- Function: the fixed pivot of one swing arm on a tracked rover. 240 a year.
- Datum: outer face of the 9.5 mm steel side plate, outward positive, in mm.
- Plate: 16 mm hole. Behind it is the 3 mm hull wall with a 13 mm hole, then a 1.5 mm sealing washer and an M12 cap nut with 14.4 mm of thread.
- Arm: two polymer bushes, 20 mm bore, with flange faces at 6.0 and 49.0. It swings 53 degrees at most.
- Round each 30 mm flange lies an O-ring, 34 mm outside and 2 thick, to be squeezed to 1.6.
- Outer end: a 40 x 3 washer under an M10 screw keeps the arm on.
- Worst load: 1.8 kN upward from the wheel, 103 from the plate. Count nothing for the shock absorber.
- Mud, water and grit; greased.

This is a cantilever. At the journal's root the moment is 1,815 N x 98 mm = 178 N m, and a 20 mm section takes that at 227 MPa. I choose 42CrMo4, turned from bar. The journal is induction hardened and ground to 19.95 mm, because grit in a polymer bush wears soft steel. Nickel over the whole pin resists rust.

The journal's root has an undercut of 0.8 mm radius, 0.3 deep in the journal and 0.2 deep in the collar's face. Without it the root is a sharp corner, just where the bending is greatest: a crack can start there, and the grinding wheel cannot reach into it. The undercut clears the bush and leaves a 19.35 mm section, at 250 MPa.

A 36 mm collar seats on the plate. Tilting about its edge, the load pulls the M12 stud with 188 / 0.0175 = 10.7 kN, or 127 MPa. The collar also covers the 34 mm O-ring. Its face at 5.9 and the pin's end at 49.1 leave the arm 0.2 mm of play in all.

Behind the collar, a 16.03 mm spigot presses into the plate and fixes the position. It is 9 mm long, shorter than the plate is thick, so the nut pulls the collar home. The outer end has an M10 thread 17 mm deep.

The model, in CadQuery:

```python
"""Pivot pin."""

import math
import cadquery as cq

PLATE = 9.53
PITCH = {3: 0.5, 4: 0.7, 5: 0.8, 6: 1, 8: 1.25, 10: 1.5, 12: 1.75, 16: 2}
HULL_X = 195


class Pivot:
    """The two flanged bushes of an arm, and the boss round them."""

    def __init__(self, bore, outside, flange, boss_r):
        self.bore = bore
        self.outside = outside
        self.flange = flange
        self.boss_r = boss_r


SUBFRAME_X = HULL_X + PLATE
ARM_X = 212
ARM_BOSS = 40
ARM_PIVOT = Pivot(bore=20, outside=23, flange=30, boss_r=18)
BUSH_FLANGE_T = 1.5
PIN_PLAY = 0.05
SPIGOT_D = 16
PRESS = 0.03
PIN_X = (ARM_X - BUSH_FLANGE_T - 0.1, ARM_X + ARM_BOSS + BUSH_FLANGE_T + 0.1)
STUD_LENGTH = 26
SPIGOT_LENGTH = 9
UNDERCUT_R, UNDERCUT_DEPTH, UNDERCUT_SINK = 0.8, 0.3, 0.2  # at the journal's root: radius, depth in the journal and in the collar's face


def half_section(*points):
    """(radius, z) corners of a turned piece."""
    return cq.Workplane("XZ").polyline(points).close()


def tapped_end(z, thread, depth, drilled):
    """Corners of a tapped hole in the end face at z, from its mouth to the drill's point."""
    core = round(thread - PITCH[thread] + 1e-6, 1) / 2
    return [(thread / 2, z), (thread / 2, z - depth), (core, z - depth), (core, z - drilled), (0, z - drilled - core * math.tan(math.radians(31)))]


pivot = ARM_PIVOT

(collar, end), r, rim, spigot = (x - SUBFRAME_X for x in PIN_X), (pivot.bore - PIN_PLAY) / 2, pivot.flange / 2 + 3, (SPIGOT_D + PRESS) / 2
part = half_section((0, -STUD_LENGTH), (4.8, -STUD_LENGTH), (6, 1.2 - STUD_LENGTH), (6, -SPIGOT_LENGTH), (spigot - 0.6, -SPIGOT_LENGTH),
                    (spigot, 1 - SPIGOT_LENGTH), (spigot, 0), (rim - 0.5, 0), (rim, 0.5), (rim, collar - 0.5), (rim - 0.5, collar), (r, collar),
                    (r, end - 1), (r - 0.6, end), *tapped_end(end, 10, 17, 23)).revolve(360, (0, 0), (0, 1))

# The undercut relieves the root, and lets the grinding wheel run out
undercut = (
    cq.Sketch()
    .polygon([(r - UNDERCUT_DEPTH, collar - UNDERCUT_SINK), (r + 1.5, collar - UNDERCUT_SINK), (r + 1.5, collar + 2),
              (r - UNDERCUT_DEPTH, collar + 2), (r - UNDERCUT_DEPTH, collar - UNDERCUT_SINK)])
    .vertices()
    .fillet(UNDERCUT_R)
)
part = part.cut(cq.Workplane("XZ").placeSketch(undercut).revolve(360, (0, 0), (0, 1)))

result = part
```
